Inside a toy robot, a level shaft has to drive an upright one that turns a dish. This wheel sits on the level shaft. Positions run along that shaft from the upright axis, in mm.

- Shaft: 1.5 diameter, with a 2.4 collar from 5.0 to 5.5. The wheel is pressed on from the minus side and must turn the shaft, which also works a cam.
- Frame plates: inner faces at −5.6 and +5.6. The part should also limit the shaft's end play toward the minus side.
- Driving wheel: 36 teeth, module 0.4, shift −0.35, 14.4 away, from 3.6 to 5.0. Ratio one to one.
- Upright pinion: 12 teeth, module 0.4, shift +0.35, its toothed part 3.4 to 6.4 above the shaft's axis. It must turn twice per turn of the wheel.
- Its foot comes down to 2.1 above the shaft's axis.
- If the dish or cam is held fast, up to 6 N mm acts.
- 30,000 a year, oiled once.

Two sets of teeth, a long hub and a bore in one piece call for moulding, and acetal runs well on little oil. The spur teeth follow from the mating wheel: 36, shifted by +0.35, over the full 1.4 mm.

Twice the speed on 12 teeth asks for 24 crown teeth. They stand on a ring between radii of 4.7 and 5.5 mm, on the wheel's inner face, and point at the pinion. They taper from 0.83 mm at the ring to 0.22 mm, so they draw straight out of the mould. With the dish held, each takes at most 6 / 5.1 = 1.2 N.

The hub runs on to −5.5 and so leaves 0.1 mm of end play at the far plate. It is 3.4 mm wide at the wheel, low enough to pass under the pinion's foot. The bore grips, 2% under the shaft, only beneath the wheel's disc; the rest is drafted clear, so pressing on stays easy.

The part in FreeCAD (millimetres):

```python
"""Crown wheel. z runs along the level shaft, from the upright axis toward the plus side; sizes named X lie along it."""

import FreeCAD as App
import Part
from FreeCAD import Vector
from math import acos, cos, degrees, pi, radians, sin, tan

FRAME_IN = 5.6
END_PLAY = 0.1
SHAFT_D = 1.5
LEAD_IN = 0.2
ACETAL_STRAIN, BORE_DRAFT = 0.02, 0.5  # the bore's interference, as a share of the shaft's diameter and only under the wheel's disc; its draft in degrees
MODULE, BACKLASH, SHIFT = 0.4, 0.1, 0.35
WHEEL_TEETH = 36
CROWN_TEETH = 24
STALK_TEETH = 12
WHEEL_X = (3.6, 5.0)  # the shaft's collar holds each large wheel's back 0.6 off the frame, which leaves room for the gate's vestige
STOUT_HUB_D, HUB_DRAFT = 3.4, 0.6
CROWN_R, CROWN_TOOTH_W = (4.7, 5.5), (0.9, 0.22)


def polar(r, angle):
    return Vector(r * cos(radians(angle)), r * sin(radians(angle)), 0)


HUB_X = FRAME_IN - END_PLAY


def gear(teeth, shift):
    """Involute teeth of 20 degrees, the first on +x."""
    pitch = MODULE * teeth / 2
    base, root, tip = pitch * cos(radians(20)), pitch + MODULE * (shift - 1.3), pitch + MODULE * (shift + (1.0 if shift < 0 else 0.9))
    roll = lambda r: tan(acos(base / r)) - acos(base / r)
    half = lambda r: degrees((pi * MODULE / 2 + 2 * shift * MODULE * tan(radians(20)) - BACKLASH / 2) / (2 * pitch) + roll(pitch) - roll(max(r, base)))
    radii = (root, (root + tip) / 2, tip)
    edges = []
    for k in range(teeth):
        a = 360 * k / teeth
        up, down = ([polar(r, a + way * half(r)) for r in radii] for way in (-1, 1))
        edges.append(Part.Arc(*up).toShape())
        edges.append(Part.LineSegment(up[2], down[2]).toShape())
        edges.append(Part.Arc(*down[::-1]).toShape())
        edges.append(Part.LineSegment(down[0], polar(root, a + 360 / teeth - half(root))).toShape())
    return Part.Face(Part.Wire(edges))


def hub(start, end, d):
    """A moulded hub that tapers from start down to end."""
    length = start - end
    return Part.makeCone(d / 2, d / 2 - length * tan(radians(HUB_DRAFT)), length, Vector(0, 0, start), Vector(0, 0, -1))


def bore(grip, start, end, d=SHAFT_D):
    """A wheel's bore: tight over the grip, and drafted clear of the shaft wherever it runs on past that."""
    (a, b), r, slope = (grip[0], end - LEAD_IN), d / 2 * (1 - ACETAL_STRAIN), tan(radians(BORE_DRAFT))
    return [
        Part.makeCone(d / 2 + (a - start) * slope, d / 2, a - LEAD_IN - start, Vector(0, 0, start)),
        Part.makeCone(d / 2, r, LEAD_IN, Vector(0, 0, a - LEAD_IN)),
        Part.makeCylinder(r, b - a, Vector(0, 0, a)),
        Part.makeCone(r, r + LEAD_IN, LEAD_IN, Vector(0, 0, b)),
    ]


pitch = MODULE * (STALK_TEETH / 2 + SHIFT)
tip, root = pitch - 0.8 * MODULE, pitch + 1.25 * MODULE

wheel = gear(WHEEL_TEETH, SHIFT).extrude(Vector(0, 0, WHEEL_X[1] - WHEEL_X[0]))
wheel.translate(Vector(0, 0, WHEEL_X[0]))

ring = Part.makeCylinder(CROWN_R[1], WHEEL_X[0] - root, Vector(0, 0, root))
ring = ring.cut(Part.makeCylinder(CROWN_R[0], WHEEL_X[0] - root, Vector(0, 0, root)))

foot, crest = CROWN_TOOTH_W
start, end = CROWN_R[0] + 0.02, CROWN_R[1] - 0.04
corners = [(-foot / 2, root + 0.1), (-crest / 2, tip), (crest / 2, tip), (foot / 2, root + 0.1)]
profile = Part.makePolygon([Vector(start, y, z) for y, z in corners + corners[:1]])
tooth = Part.Face(profile).extrude(Vector(end - start, 0, 0))
teeth = [tooth.rotated(Vector(0, 0, 0), Vector(0, 0, 1), 360 * k / CROWN_TEETH) for k in range(CROWN_TEETH)]

part = wheel.multiFuse([ring, hub(WHEEL_X[0], -HUB_X, STOUT_HUB_D)] + teeth).removeSplitter()
for cutter in bore(WHEEL_X, -HUB_X, WHEEL_X[1]):
    part = part.cut(cutter)

result = part.removeSplitter()
Part.show(result)
```
